Users of a two-jaw chuck bore or mill this top jaw to fit their work, then throw it away when it is used up.

Requirements, with heights from the crests of the carrier's teeth:

- Sit on a carrier jaw with 1.5 mm x 60° serrations, 1.1 deep, between radii 52.5 and 126.
- Take two M12 x 35 cap screws, 30 apart, their middle at radius 85. Their nut has a neck 15.96 wide that stands 3.5 up, and its thread reaches 20.5 down.
- Leave at least 35 mm of stock between the gripping end and the screw pockets.
- Carry up to 36 kN of grip, about 18 up.
- Stay inside a swing radius of 150, also when set 15 further out.
- Weigh little, since the spindle's speed throws the jaw outward.
- 1,200 a year.

The user has to cut it with ordinary tools, so it is C45 flat bar, milled, serrated and left soft.

The blank is 110 x 40 x 42. The screws sit at 50 and 80 from the gripping end, and with 19.5 pockets that leaves 40 mm of stock. Set 15 outward, the outer corners swing at radius 146.

The heads seat 24 deep. A 12 mm head then lies 12 below the top, which may be faced off, and 13 mm of steel stays under it. The M12 x 35 screws get 21 mm of thread in the nut.

A slot 16 wide and 5 deep centres the jaw on the nut's neck, with 0.6 free above it. The teeth touch on their flanks. Their crests are flat and clear the carrier's grooves by 0.2, so the screws' force wedges the teeth together without bottoming.

CAD program (build123d, mm):

```python
"""Soft jaw. From its gripping end at x = 0, on the crests of its teeth."""

import math
from build123d import *

EDGE = 0.5  # small chamfers
HEAD_CHAMFER = 0.4  # clears the fillet under a loaded screw's head
PITCH, TOOTH_DEEP, TOOTH_ANGLE = 1.5, 1.1, 60
FLANK = math.tan(math.radians(TOOTH_ANGLE / 2))
SLOT_W = 16
SOFT_L, SOFT_W, SOFT_H, SOFT_SLOT = 110, 40, 42, 5
SOFT_TEETH = int(SOFT_L / PITCH) + 2  # the outermost grooves give the end teeth their flanks
SCREW_X, SCREW_PITCH = 65, 30  # the pair's middle, from the gripping end
JAW_HOLE = 13
JAW_CBORE = 19.5
JAW_SEAT = 24
FOOT = (Align.CENTER, Align.CENTER, Align.MIN)


def serration(teeth):
    """A row of vee grooves about x = 0, their mouths on y = 0."""
    with BuildSketch() as row:
        with GridLocations(PITCH, 0, teeth, 1):
            Polygon((0, -TOOTH_DEEP), (TOOTH_DEEP * FLANK, 0), (-TOOTH_DEEP * FLANK, 0), align=None)
    return row.sketch


with BuildPart() as jaw:
    with BuildSketch(Plane.XZ):
        Rectangle(SOFT_L, SOFT_H, align=Align.MIN)
        with Locations((SOFT_L / 2, 0)):
            add(serration(SOFT_TEETH), rotation=180, mode=Mode.SUBTRACT)
    extrude(amount=SOFT_W / 2, both=True)
    chamfer(jaw.edges().group_by(Axis.Z)[-1], EDGE)
    Box(2 * SOFT_L, SLOT_W, SOFT_SLOT, align=FOOT, mode=Mode.SUBTRACT)
    with Locations((SCREW_X, 0, SOFT_H)), GridLocations(SCREW_PITCH, 0, 2, 1):
        CounterBoreHole(JAW_HOLE / 2, JAW_CBORE / 2, JAW_SEAT)
        with Locations((0, 0, -JAW_SEAT)):
            CounterSinkHole(JAW_HOLE / 2, JAW_HOLE / 2 + HEAD_CHAMFER, counter_sink_angle=90)

result = jaw.part
```
